Vapour pressure and handling must not lift a small rubber check valve out of its polypropylene V0 housing. The valve's flange is 6.1 mm across and 2 mm thick with a 2.7 mm air opening, and lies in a 7.2 mm pocket that is only 1.6 mm deep; round the pocket's top runs a flat seat 9.4 mm in diameter with a wall 1.5 mm high. The piece that presses the flange down stays for the valve's life, passes 300 ml/min of air, and is needed 5,000 times a year.

A flat ring does this. It rests on the seat and so fixes the flange at 1.6 mm, a squeeze of 20%, whatever force is used to fit it. Its 3 mm hole is wider than the valve's 2.7 mm opening, so it does not throttle the air, yet it covers most of the flange.

It is moulded in the housing's own V0 polypropylene so that the two can be welded. A 9.2 mm pilot centres it in the 9.4 mm seat. Above the pilot the rim widens to 9.8 mm, and this lap of about 0.2 mm a side melts in the weld. The ring is 1.5 mm thick, level with the seat's wall.

CAD program (build123d, mm):

```python
"""Duckbill retainer."""

from math import radians, tan
from build123d import *

DRAFT = tan(radians(1))
RETAINER_SEAT_R = 4.7
RETAINER_BORE = 3
RETAINER_T = 1.5
PILOT_PLAY, WELD_LAP, WELD_Z = 0.1, 0.2, 0.8  # shear joint: the lap melts in the weld


def turned(*outline, arc=360):
    """A solid of revolution about Z from corners (r, z) or (r, z, fillet); part of a turn is centred on +X."""
    with BuildPart() as solid:
        with BuildSketch(Plane.XZ.rotated((0, 0, -arc / 2))) as section:
            Polygon(*[corner[:2] for corner in outline], align=None)
            for r, z, radius in (corner for corner in outline if len(corner) == 3):
                fillet(section.vertices().sort_by_distance((r, z))[0], radius)
        revolve(axis=Axis.Z, revolution_arc=arc)
    return solid.part


def shear_joint(seat_r, depth):
    """(radius, z) corners up the rim of a piece that is welded into a seat: pilot, lead-in and lap."""
    return [(seat_r - PILOT_PLAY, 0), (seat_r - PILOT_PLAY, WELD_Z - WELD_LAP - PILOT_PLAY), (seat_r + WELD_LAP, WELD_Z),
            (seat_r + WELD_LAP - DRAFT * (depth - WELD_Z), depth)]


with BuildPart() as retainer:
    add(turned((RETAINER_BORE / 2, 0), *shear_joint(RETAINER_SEAT_R, RETAINER_T), (RETAINER_BORE / 2, RETAINER_T)))

result = retainer.part
```
